A 400 W motor must stand shaft down inside a robot's arm, driving a 9 mm belt close above the arm's floor. You are designing its support.

- Motor: 60 mm flange, 50 mm pilot, four 5.5 mm holes on 70 mm, shaft 30 mm long.
- Belt: middle 19.5 mm above the floor, leaving lengthwise, pull up to 250 N. The pulley is 47 mm across its flanges and 14 mm wide over them; its 8 mm hub may point either way.
- Arm: the support goes in through a top opening 82 mm wide. The floor has slots for M4 screws at 40 × 69 mm, reached only from below; they give the belt's tension.
- Harness: a 17 mm bundle runs along one side, 51.5 mm from the motor's axis. Two clips, 40 mm apart, need M4 threads 17 mm nearer to the motor.

150 a year; dry, enclosed.

The opening decides the outline. At 78 mm wide the stool drops through the 82 mm opening, which spreading feet would not. So the legs themselves take the screws: they are 9 mm thick and tapped M4 from below, in line with the floor's slots.

Between them a channel 60 mm wide and 26 mm high lets the belt out. The top is 8 mm thick, with the 50 mm pilot bore and four M5 threads right through.

The pulley's hub is turned down, away from the motor. That lets the stool be only 34 mm high, with the shaft's end 4 mm above the floor.

The leg beside the harness has two more M4 threads in its top, for the clips. They stand over those from below, and 3.8 mm of metal remains between the drilled ends. It is milled from 6061-T6 plate in two set-ups.

CAD program (CadQuery, mm):

```python
"""Elbow stool."""

import math
import cadquery as cq

PITCH = {3: 0.5, 4: 0.7, 5: 0.8, 6: 1.0}
THREAD_DEPTH = {3: 9, 4: 12, 5: 14, 6: 15}
LEAD_IN = 0.5
UP, DOWN = 1, -1
ON_FLOOR = (True, True, False)


def ring(diameter, count, start=0):
    """Points on a bolt circle."""
    turns = [math.radians(start + 360 * k / count) for k in range(count)]
    return [(diameter / 2 * math.cos(t), diameter / 2 * math.sin(t)) for t in turns]


def corners(length, width):
    """The corners of a centred rectangle."""
    return [(i * length / 2, j * width / 2) for i, j in ((1, 1), (-1, 1), (-1, -1), (1, -1))]


STOCK_FLANGE = 1.5
STOCK_HUB = 8

BELT_WIDTH = 9
BELT_FACE = BELT_WIDTH + 2

# 400 W, 60 mm servo flange
MOTOR_PILOT = 50
MOTOR_BOLT_CIRCLE = 70
MOTOR_SCREW = 5
MOTOR_SHAFT_LENGTH = 30


def motor_reach(shaft_length, belt_face, hub_out=False):
    """From a motor's flange to the middle of its belt; the pulley's hub faces the motor, or is turned out."""
    return shaft_length - belt_face / 2 - STOCK_FLANGE - (STOCK_HUB + 0.5 if hub_out else 1)


PULLEY_LEVEL = 22
BELT_LEVEL = PULLEY_LEVEL + BELT_FACE / 2

ARM_WALL = 8
ELBOW_MOTOR_Z = BELT_LEVEL + motor_reach(MOTOR_SHAFT_LENGTH, BELT_FACE, hub_out=True)

STOOL_LENGTH = 64
STOOL_WIDTH = 78
STOOL_CHANNEL = 60
STOOL_TOP = 8
STOOL_HEIGHT = ELBOW_MOTOR_Z - ARM_WALL
STOOL_BOLTS = corners(40, 69)
STOOL_CLAMPS = [(x, y) for x, y in STOOL_BOLTS if y < 0]  # hold the harness beside the elbow motor


def tapped(body, points, z, size, way=UP):
    """Blind threads, drilled three pitches deeper."""
    core, drilled = size - PITCH[size], THREAD_DEPTH[size] + 3 * PITCH[size]
    tip = drilled + core / 2 / math.tan(math.radians(118 / 2))
    profile = [
        (0, 0),
        (size / 2, 0),
        (size / 2, -way * THREAD_DEPTH[size]),
        (core / 2, -way * THREAD_DEPTH[size]),
        (core / 2, -way * drilled),
        (0, -way * tip),
    ]
    thread = cq.Workplane("XZ").polyline(profile).close().revolve(360, (0, 0), (0, 1))
    for x, y in points:
        body = body.cut(thread.translate((x, y, z)))
    return body


bridge = (
    cq.Workplane("XY")
    .box(STOOL_LENGTH, STOOL_WIDTH, STOOL_HEIGHT, centered=ON_FLOOR)
    .cut(cq.Workplane("XY").box(STOOL_LENGTH, STOOL_CHANNEL, STOOL_HEIGHT - STOOL_TOP, centered=ON_FLOOR))
)

# A pilot bore with its lead-in.
bridge = bridge.faces(">Z").workplane(origin=(0, 0, STOOL_HEIGHT)).hole(MOTOR_PILOT, STOOL_TOP)
bridge = bridge.faces(">Z").edges("%CIRCLE").chamfer(LEAD_IN)

bridge = (
    bridge.faces(">Z")
    .workplane(origin=(0, 0, STOOL_HEIGHT))
    .pushPoints(ring(MOTOR_BOLT_CIRCLE, 4, 45))
    .hole(MOTOR_SCREW, STOOL_TOP)
)

bridge = tapped(bridge, STOOL_BOLTS, 0, 4, DOWN)
bridge = tapped(bridge, STOOL_CLAMPS, STOOL_HEIGHT, 4)

result = bridge
```
